- Joins a robot's tool changer to an adapter plate above it.
- Datum: centre of the top face, where the two plates meet.
- Plate above: 11 mm thick, with M5 threads at (±34, ±29). It spans x = -61 to 45 and y = ±44.5; stay within that.
- Below lies a Ø70 lid, 3.5 mm thick, and under the lid the changer's block, which reaches out below the M5 threads.
- The changer's four M5 screws come up through the lid at (±21, ±21) and stand 8 mm out of it.
- Two Ø4 pins at (26, -9) and (-26, 9) align all the pieces. They must stay in this plate when the others come off.
- Load: 30 N at 0.2 m, so 6 Nm, in any direction.
- Mist and coolant splashes.
- 400 a year.

Two screw patterns meet here, one going up and one coming from below, so the plate has to be thick enough for both. At 9 mm it takes the 8 mm of changer screw without letting them touch the plate above.

The upper screws go in from below at (±34, ±29). Their heads are 5 mm high and only 3.5 mm is free above the changer's block, so they sit in 5.5 mm counterbores. That leaves 3.5 mm of metal under each head.

The load is small: 6 Nm over the 42 mm pitch of the changer screws is about 71 N each. Aluminium 6061 threads carry that easily. The plate is milled from both sides and anodised against coolant.

The pin holes are reamed to Ø3.97, so the pins press in here and slide in the neighbours. They go right through, and one pair of pins lines up both sides.

The model, in CadQuery:

```python
"""Changer plate."""

import cadquery as cq

CHANGER_PLATE_T = 9
CHANGER_SCREWS = 21
METRIC = {5: (0.8, 5.5, 9.5, 8.5, 4)}


def corners(x, y):
    return [(i * x, j * y) for i, j in ((1, 1), (-1, 1), (-1, -1), (1, -1))]


def mirrored(half):
    """An outline from its half at negative y."""
    return half + [(x, -y) for x, y in half[::-1]]


def winged(left):
    return mirrored([(left, -44.5), (-25.5, -44.5), (-21, -40), (39, -40), (45, -34)])


CHANGER_PLATE = winged(-43)
PLATE_SCREWS = corners(34, 29)
CHANGER_PLACES = corners(CHANGER_SCREWS, CHANGER_SCREWS)
UPPER_DOWELS = [(26, -9), (-26, 9)]
outline = CHANGER_PLATE
thickness = CHANGER_PLATE_T

part = (
    cq.Workplane("XY")
    .polyline(outline)
    .close()
    .extrude(-thickness)
    .edges("|Z")
    .edges(cq.selectors.BoxSelector((-22, -41, -thickness - 1), (-20, 41, 1)))
    .fillet(6)
)

part = (
    part.faces("<Z")
    .workplane(origin=(0, 0, -thickness))
    .pushPoints(PLATE_SCREWS)
    .cboreHole(METRIC[5][1], METRIC[5][2], 5.5)
)

part = (
    part.faces(">Z")
    .workplane(origin=(0, 0, 0))
    .pushPoints(CHANGER_PLACES)
    .hole(5)
)

part = (
    part.faces(">Z")
    .workplane(origin=(0, 0, 0))
    .pushPoints(UPPER_DOWELS)
    .hole(3.97)
)

result = part
```
